We need the pivot for a folding drone arm, 80,000 a year. Measure from the outer face of the first fork ear.

The pivot passes an ear from 0 to 11.35 mm, a 1.6 mm spacer, the arm's lugs from 13 to 65 mm, a second spacer, and the other ear from 66.65 to 78 mm. All holes in ears and lugs are reamed to 8 mm. At the far end an M5 x 8 screw with a 1.2 mm washer closes the joint. The pivot must come out with hand tools when an arm is changed.

The arm turns 133° on it by hand, a few times a day. In flight one ear and its lug load it in shear with up to 3.5 kN. It sees fertiliser, pesticide and grit. Nothing limits the room outside the ears.

Bending loads this part harder than shear. A full 7.96 mm shank has 49.8 mm², so 3.5 kN gives 70 MPa in shear. But spread over the ear, that load acts 7.3 mm from the lug's face, and 26 N·m on a section modulus of 49.5 mm³ gives about 520 MPa. I want that full section at both gaps between ear and lug.

The M5 thread is therefore only 8 mm deep. Its hole, drill point included, ends 11.3 mm from the tip, still inside the far ear, and the shank is solid where the shear falls. The screw reaches 6.8 mm into it past its washer.

The shank is 78 mm long, flush with the outer ear face, and 0.04 mm under the reamed holes so that it turns and slides out. A 15 x 4 mm head with a 5 mm hexagon socket stops it at the near ear. A small chamfer at the tip leads it through the stack.

Heading from wire wastes little steel on a long pin with a small head. I use 420 stainless because it can be hardened against grit and still resists the wet. The bending needs that hardness too: soft, 420 yields at about 350 MPa, at 50 HRC above 1,000 MPa. The shank is ground after hardening.

The model, in CadQuery:

```python
"""Sleeve nut. z = 0 is the outer face of the first ear; the shank runs through the stack to z = -78."""

import math
import cadquery as cq

PITCH = {3: 0.5, 4: 0.7, 5: 0.8, 6: 1, 8: 1.25, 10: 1, 20: 1.5}
PIVOT_D = 8
PIVOT_L = 78

SLEEVE_HEAD = (15, 4)
SLEEVE_D = PIVOT_D - 0.04
SLEEVE_HOLE = (5, 8)  # short, so that the pivot is solid where it is in shear


def turned(profile, z=0):
    """Revolves a profile of (radius, z) about z."""
    return cq.Workplane("XZ", origin=(0, 0, z)).polyline(profile).close().revolve(360, (0, 0, 0), (0, 1, 0))


def tap(d, depth):
    core, deep = d - PITCH[d], depth + 2.5 * PITCH[d]
    return [(0, 0), (d / 2, 0), (d / 2, depth), (core / 2, depth), (core / 2, deep), (0, deep + 0.3 * core)]


r, (d, h) = SLEEVE_D / 2, SLEEVE_HEAD
nut = turned([(0, -PIVOT_L), (r - 0.3, -PIVOT_L), (r, 0.5 - PIVOT_L), (r, 0), (d / 2, 0), (d / 2, h - 1), (d / 2 - 1, h), (0, h)])
hexagon = cq.Workplane("XY", origin=(0, 0, h)).polygon(6, 5 / math.cos(math.radians(30))).extrude(-3)

result = nut.cut(hexagon).cut(turned(tap(*SLEEVE_HOLE), -PIVOT_L))
```
